Where a robot's arm leaves its body, a metal bracket turns about the first axis and needs a cover that turns with it. Take the crossing of the first two axes as datum, x outward along the first and z along the second: the bracket has a round foot, 59 mm across, from x = -75 to -66, and a cup 80 mm across round the z axis, whose front another cover closes from x = -11 on; the cup's floor lies at z = -37, and the motor in it reaches up to z = 38; two walls join foot and cup, 53 mm across their outsides and 33 mm high, so that their corners measure 62.4 mm across; the body's panel lies at x = -77.7, and the upper arm straddles the cup with 67 mm between the rims of its two hollow sides, into which the cup's floor and the motor reach, and swings 105 degrees each way. The cover can only be slid on from the foot's end before the bracket is mounted, it takes no load but touch, and 120 are wanted a year.

Three shapes run together here: a disc before the panel, a neck, and the rear of a drum round the cup. With hollows from both ends it would need a costly mould, so I sinter it in PA12 and paint it black.

The disc is 108 mm across and ends at x = -77, which leaves 0.7 mm to the panel. The drum has a 43 mm outer radius and a 2 mm wall at mid-height, which thins to 1.7 mm at the rims; 1 mm stays free round the cup. It is 65 mm high and open at both ends, and clears the arm's sides by 1 mm each.

The neck is waisted to about 65 mm, so that the folded arm passes it. Its hollow is nowhere narrower than 59.8 mm, because the 59 mm foot has to travel through it on assembly. It is squarish, not round, so that the corners of the bracket's walls clear it too, by 0.4 mm. A sleeve of 59.15 mm bore, with a 1.4 mm wall, is then glued onto the foot. Sintering scatters by about 0.3 mm at this size, so a tight bore is first sanded until it slides over the foot.

The part in FreeCAD (millimetres):

```python
"""Shoulder hub."""

import math

import FreeCAD as App
import Part
from FreeCAD import Vector

BOND = 0.15  # glue line on plastics
DRAFT, LEAN = 0.6, 1.2  # degrees, on mouldings: plain walls and ribs, sculpted walls
NECK = 74
SHELL = 2
DRUM_R = 43
DRUM_HALF = 32.5
DRUM_SEAM = -11
HUB_R = 54
HUB_X = (-77, -71.4)
NECK_ROWS = [(-72, 47, 47, 2), (-69.5, 39.5, 39.5, 2), (-65, 34.5, 34.8, 2.2), (-57, 32.3, 32.5, 2.5), (-46, 32.5, 32.3, 2.9), (-33, 34.8, 32.2, 3.8), (-17, 38.6, 32.2, 5)]
NECK_HOLLOW = [(-66.3, 29.9, 29.9, 2.5), (-57, 30.05, 30.05, 2.5), (-46, 30.3, 30.2, 2.9), (-33, 32.5, 30.4, 3.8), (-15, 36.3, 30.6, 5)]

X, Y, Z = Vector(1, 0, 0), Vector(0, 1, 0), Vector(0, 0, 1)


def slope(degrees):
    return math.tan(math.radians(degrees))


def even(rows, count, span):
    """Rows at even steps, on curves that pass through the given ones and never overshoot them. The first span columns are lengths."""
    steps = [math.dist(a[:span], b[:span]) for a, b in zip(rows, rows[1:])]
    rates = [[(v - u) / h for u, v in zip(a, b)] for a, b, h in zip(rows, rows[1:], steps)]
    slopes = [rates[0], *([2 * p * q / (p + q) if p * q > 0 else 0 for p, q in zip(a, b)] for a, b in zip(rates, rates[1:])), rates[-1]]
    out = []
    for i in range(count):
        s, k = i * sum(steps) / (count - 1), 0
        while k < len(steps) - 1 and s > steps[k]:
            s, k = s - steps[k], k + 1
        t, h = s / steps[k], steps[k]
        out.append([(1 + 2 * t) * (1 - t) ** 2 * a + t * (1 - t) ** 2 * h * p + t * t * (3 - 2 * t) * b + t * t * (t - 1) * h * q
                    for a, b, p, q in zip(rows[k], rows[k + 1], slopes[k], slopes[k + 1])])
    return out


def oval(w, l, n, count):
    """Points round a superellipse, evenly spread."""
    turns = [k * math.tau / 1440 for k in range(1441)]
    fine = [(w * math.copysign(abs(math.sin(t)) ** (2 / n), math.sin(t)), l * math.copysign(abs(math.cos(t)) ** (2 / n), math.cos(t))) for t in turns]
    run = [0]
    for a, b in zip(fine, fine[1:]):
        run.append(run[-1] + math.dist(a, b))
    points, i = [], 0
    for k in range(count):
        s = run[-1] * k / count
        while run[i + 1] <= s:
            i += 1
        t = (s - run[i]) / (run[i + 1] - run[i])
        points.append(tuple(a + (b - a) * t for a, b in zip(fine[i], fine[i + 1])))
    return points


def ring(points):
    curve = Part.BSplineCurve()
    curve.interpolate(Points=points, PeriodicFlag=True, Parameters=[float(k) for k in range(len(points) + 1)])
    return Part.Wire([curve.toShape()])


def turned(profile, axis, out):
    """A solid of revolution about an axis through the origin, through corners (radius, height); the radius is drawn along out."""
    points = [out * r + axis * h for r, h in profile]
    return Part.Face(Part.makePolygon(points + points[:1])).revolve(Vector(0, 0, 0), axis, 360)


RIB = 1.4

FOOT_D = {"Shoulder": 59, "Elbow": 62, "Wrist": 53}


def shoulder_drum():
    """J2's barrel, with bevelled rims."""
    r = DRUM_R - DRUM_HALF * slope(DRAFT)
    rim = [(r, DRUM_HALF - 0.8), (r - 0.8, DRUM_HALF), (0, DRUM_HALF)]
    return turned([(DRUM_R, 0), *rim, *((r, -z) for r, z in rim[::-1])], Z, X)


def neck(rows, lean=0):
    rings = [ring([Vector(x, y * (1 - slope(lean) * abs(z) / wide), z) for z, y in oval(high, wide, n, 40)]) for x, wide, high, n in even(rows, 18, 3)]
    return Part.makeLoft(rings, True, False, False, 8)


def hub_body():
    """The disc that turns with J1 in front of the panel, the waisted neck and the whole drum, whose front the hollows take away."""
    x0, x1 = HUB_X
    disc = turned([(0, x0), (HUB_R, x0), (HUB_R, x1 - 2.2), (HUB_R - 1.2, x1 - 1), (30, x1 + 3.4), (0, x1 + 3.4)], X, Y)
    return disc.multiFuse([neck(NECK_ROWS, LEAN), shoulder_drum()]).removeSplitter()


def drum_front():
    """All that lies ahead of the drum's seam, which leans back toward the middle."""
    x, lean = DRUM_SEAM, 40 * slope(DRAFT)
    corners = [(x, 0), (x + lean, -40), (100, -40), (100, 40), (x + lean, 40), (x, 0)]
    return Part.Face(Part.makePolygon([Vector(a, -50, b) for a, b in corners])).extrude(Vector(0, 100, 0))


def hub_hollows():
    """From the front, the drum and the neck; from the rear, the disc, and a sleeve that sits on the bracket's foot."""
    (x0, x1), bore, end = HUB_X, (FOOT_D["Shoulder"] + BOND) / 2, NECK_HOLLOW[0][0]
    drum = Part.makeCylinder(DRUM_R - SHELL, 2 * DRUM_HALF + 2, Vector(0, 0, -DRUM_HALF - 1))
    front = neck(NECK_HOLLOW).multiFuse([drum, drum_front()])
    rear = turned([(0, end), (bore, end), (bore + 0.1, -NECK), (bore + RIB, -NECK), (bore + RIB + 0.1, end - 2), (bore + 4.5, end - 2), (bore + 8, x1),
                   (HUB_R - SHELL - 0.1, x1 - 2.9), (HUB_R - SHELL, x0), (HUB_R - SHELL, x0 - 1), (0, x0 - 1)], X, Y)
    return [front, rear]


part = hub_body()
for hollow in hub_hollows():
    part = part.cut(hollow)

result = part.removeSplitter()
Part.show(result)
```
